We need an anticlockwise propeller for a 44 g toy quadcopter with four rotors. It must lift 11 g in a hover and 18 g at 16,500 rpm, for no more than about 1.2 mN·m, and may reach 18,100 rpm.

Take the motor's top face as datum. A plain 1.0 mm steel shaft stands 5 mm out of it; the propeller must stay 1 mm clear of the face. Neighbouring shafts are 70.7 mm away and carry discs of the same diameter. The battery's corner comes within 30 mm of the shaft, its top 1.5 mm above the datum. Nothing may stand more than 12 mm above the datum.

A child presses it on by hand. It will hit furniture and fingers. A clockwise propeller lies in the same bag, so the buyer must be able to tell them apart. Each kit holds two, which makes 100,000 a year.

Shaft spacing caps the diameter: 63.5 mm leaves 7.2 mm between discs. The two blades twist from 28° near the hub to 11° at the tip, because the tip moves faster through the same inflow. The chord is widest, about 8.5 mm, at mid-span.

I mould it in polypropylene, which bends in a strike. Measured parallel to the shaft, blades thin from 1.3 mm at the root to 0.75 mm at the tip, with blunt 0.55 mm edges that fill easily and are kinder to fingers. They pass about 2 mm over the battery's corner.

The bore is a hexagon, 0.95 mm across flats. Its flats grip the 1 mm shaft and the material yields into the corners, which spares the 4.6 mm hub from splitting. The bore ends 4 mm up, so the hub bottoms with its 1 mm gap. Two raised ticks on one blade mark this hand.

CAD program (FreeCAD, mm):

```python
"""Propeller B, the anticlockwise one. The origin is on the shaft's axis at the hub's underside, 1 mm above the motor's top face; z points up."""

import math
import FreeCAD as App
import Part
from FreeCAD import Vector

SHAFT_OUT = 5
PROP_D = 63.5
HUB_D, HUB_H, HUB_GAP = 4.6, 7.4, 1
HUB_BORE, HUB_BORE_H = 0.95, SHAFT_OUT - HUB_GAP  # across flats; pressed on the 1 mm shaft until it bottoms
BLADE_Z = 3.4
BLADE_EDGE = 0.55
BLADE = [(1.2, 1.5, -1.5, 28, 1.3), (4, 2.2, -2.2, 27, 1.15), (8, 3.1, -3.1, 24, 1.05), (12, 3.8, -3.8, 20, 1), (16, 4.1, -4.1, 17, 0.95), (20, 4.1, -4.1, 15, 0.9),
         (24, 3.7, -3.7, 13, 0.9), (27.5, 3.1, -3.1, 12, 0.9), (30, 2.4, -2.3, 11, 0.85), (31.2, 1.6, -1.5, 11, 0.8), (PROP_D / 2, 0.6, -0.5, 11, 0.75)]
CAMBER = 0.04
TICK_R, TICK_PITCH, TICK_W, TICK_L, TICK_H = 10, 2.5, 0.7, 3.6, 0.15  # one tick marks the clockwise propeller, two mark this anticlockwise one


def blade_line(row, hand, share):
    """The point of a blade section's mean line, from the trailing edge (0) to the leading edge (1)."""
    x, lead, trail, angle, _ = row
    y = trail + share * (lead - trail)
    return Vector(x, hand * y, BLADE_Z + y * math.tan(math.radians(angle)) + 4 * CAMBER * (lead - trail) * (share * (1 - share) - 0.15))


hand = 1
ticks = 2
origin, z_axis = Vector(0, 0, 0), Vector(0, 0, 1)

sections = []
for row in BLADE:
    tail, mid, nose = (blade_line(row, hand, share) for share in (0, 0.5, 1))
    edge, crown = Vector(0, 0, BLADE_EDGE / 2), Vector(0, 0, row[4] / 2)
    underside = Part.BSplineCurve()
    underside.interpolate([nose - edge, mid - crown, tail - edge])
    sections.append(Part.Wire([
        Part.Arc(tail + edge, mid + crown, nose + edge).toShape(),
        Part.LineSegment(nose + edge, nose - edge).toShape(),
        underside.toShape(),
        Part.LineSegment(tail - edge, tail + edge).toShape(),
    ]))
blade = Part.makeLoft(sections, True, False, False, 8)

raised = blade.translated(Vector(0, 0, TICK_H))
marks = []
for k in range(ticks):
    corner = Vector(TICK_R + k * TICK_PITCH - TICK_W / 2, -TICK_L / 2, 0)
    tick = Part.makeBox(TICK_W, TICK_L, HUB_H, corner).common(raised)
    marks.append(tick.rotated(origin, z_axis, 90 + 90 * hand))

r = HUB_D / 2
rim, top = Vector(r - 0.05, 0, HUB_H - r), Vector(0, 0, HUB_H)
outline = Part.makePolygon([rim, Vector(r, 0, BLADE_Z), Vector(r - 0.1, 0, 0), Vector(HUB_BORE / 2 + 0.3, 0, 0),
                            Vector(HUB_BORE / 2 - 0.1, 0, 0.4), Vector(0, 0, 0.4), top])
dome_r = r + 0.05
chord = rim - top
sagitta = dome_r - math.sqrt(dome_r ** 2 - (chord.Length / 2) ** 2)
outward = Vector(-chord.z, 0, chord.x).normalize()
dome = Part.Arc(top, (top + rim) * 0.5 + outward * sagitta, rim).toShape()
hub = Part.Face(Part.Wire(outline.Edges + [dome])).revolve(origin, z_axis, 360)

# six flats grip the shaft and yield into the corners, which spares the hub
corner_r = HUB_BORE / 2 / math.cos(math.pi / 6)
corners = [Vector(corner_r * math.cos(k * math.pi / 3), corner_r * math.sin(k * math.pi / 3), 0) for k in range(6)]
bore = Part.Face(Part.makePolygon(corners + corners[:1])).extrude(Vector(0, 0, HUB_BORE_H))

prop = hub.cut(bore).multiFuse([blade, blade.rotated(origin, z_axis, 180)] + marks).removeSplitter()

result = prop
Part.show(result)
```
